- Job: the fixed floor under a battery drawer that pulls out of a vehicle's left side.
- Datum: the vehicle's middle, at the underside of this part's flat floor; y is minus toward the door.
- Held by four frame posts, 20 mm wide, at y = ±163. Their inner faces are at x = ±98.
- Carries two drawer slides, each 76 × 350 mm, with M5 screws at x = ±46 and y = -198, -68 and 72.
- Carries the drawer's end stop, with M5 screws at x = ±60 and ±80, y = 185.
- Room: shell walls at y = ±223.5. The door opening's lower edge is 4 mm up.
- Loads: the drawn drawer, 164 N at y = -320, with 190 N on its handle at y = -485; a slam of 3 kN against the end stop.
- Indoors, 200 a year.

The drawn drawer sets the shape. At the front posts' face, y = -173, its moment is 164 × 147 + 190 × 312 = 83 N m. A flat 3 mm plate, 196 mm wide, would see 284 MPa there and yield. With both sides bent up to 37 mm the same sheet sees 36 MPa.

So the bay is a channel of 3 mm S235, laser cut and bent. Its sides lie flat against the posts and are welded there, with no extra brackets.

The front edge carries the drawer's weight between the two sides. It is bent down into an apron, 178 mm wide and 24 deep, which stiffens it. The apron ends 2.5 mm inside the shell, and the floor lies 1 mm below the door's edge.

The ten screw holes are 6.4 mm, for M5 nuts pressed in from below, because 3 mm is thin for a thread.

The part in CadQuery (millimetres):

```python
"""Battery bay. The apron stiffens the sill, which carries the drawn tray."""

import cadquery as cq

LEFT, RIGHT = -1, 1
SIDES = (LEFT, RIGHT)
PLATE_T = 4
TUBE = 20
MID_X = 108
BAY_W = 2 * MID_X - TUBE
BAY_T = 3
BAY_H = 37
BAY_FRONT = -221
BAY_REAR = 212
BAY_APRON = 24
SLIDE_X = 46
SLIDE_Y = -218
SLIDE_HOLES = (20, 150, 290)
TRAY_END = 146
RUBBER_STOP_H = 12
END_STOP_Y = TRAY_END + PLATE_T + RUBBER_STOP_H
END_STOP_HOLES = [(side * x, END_STOP_Y + 23) for side in SIDES for x in (60, 80)]


def block(size, corner, edges, r):
    """A box centred on x, with its low y and z at corner, and the given edges rounded."""
    return (
        cq.Workplane("XY", origin=(0, *corner))
        .box(*size, centered=(True, False, False))
        .edges(edges)
        .fillet(r)
    )


SLIDE_SCREWS = [(s * SLIDE_X, SLIDE_Y + y) for s in SIDES for y in SLIDE_HOLES]
CLINCH = {4: (5.4, 7.9, 2), 5: (6.4, 8.7, 2), 6: (8.7, 11, 4)}  # shank, body, height

half, start = BAY_W / 2, BAY_FRONT + 3 * BAY_T
length = BAY_REAR - start
apron_w = 2 * (half - 3 * BAY_T)

# Floor and side walls
tray = block((BAY_W, length, BAY_H), (start, 0), "|Y and <Z", 2 * BAY_T).cut(
    block((BAY_W - 2 * BAY_T, length, BAY_H), (start, BAY_T), "|Y and <Z", BAY_T)
)

# Sill and apron
apron = block(
    (apron_w, 3 * BAY_T, BAY_APRON), (BAY_FRONT, BAY_T - BAY_APRON), "|X and >Z and <Y", 2 * BAY_T
).cut(
    block((apron_w, 3 * BAY_T, BAY_APRON), (BAY_FRONT + BAY_T, -BAY_APRON), "|X and >Z and <Y", BAY_T)
)

bay = (
    tray.union(apron)
    .copyWorkplane(cq.Workplane("XY", origin=(0, 0, BAY_T)))
    .pushPoints(END_STOP_HOLES + SLIDE_SCREWS)
    .hole(CLINCH[5][0])
)

result = bay
```
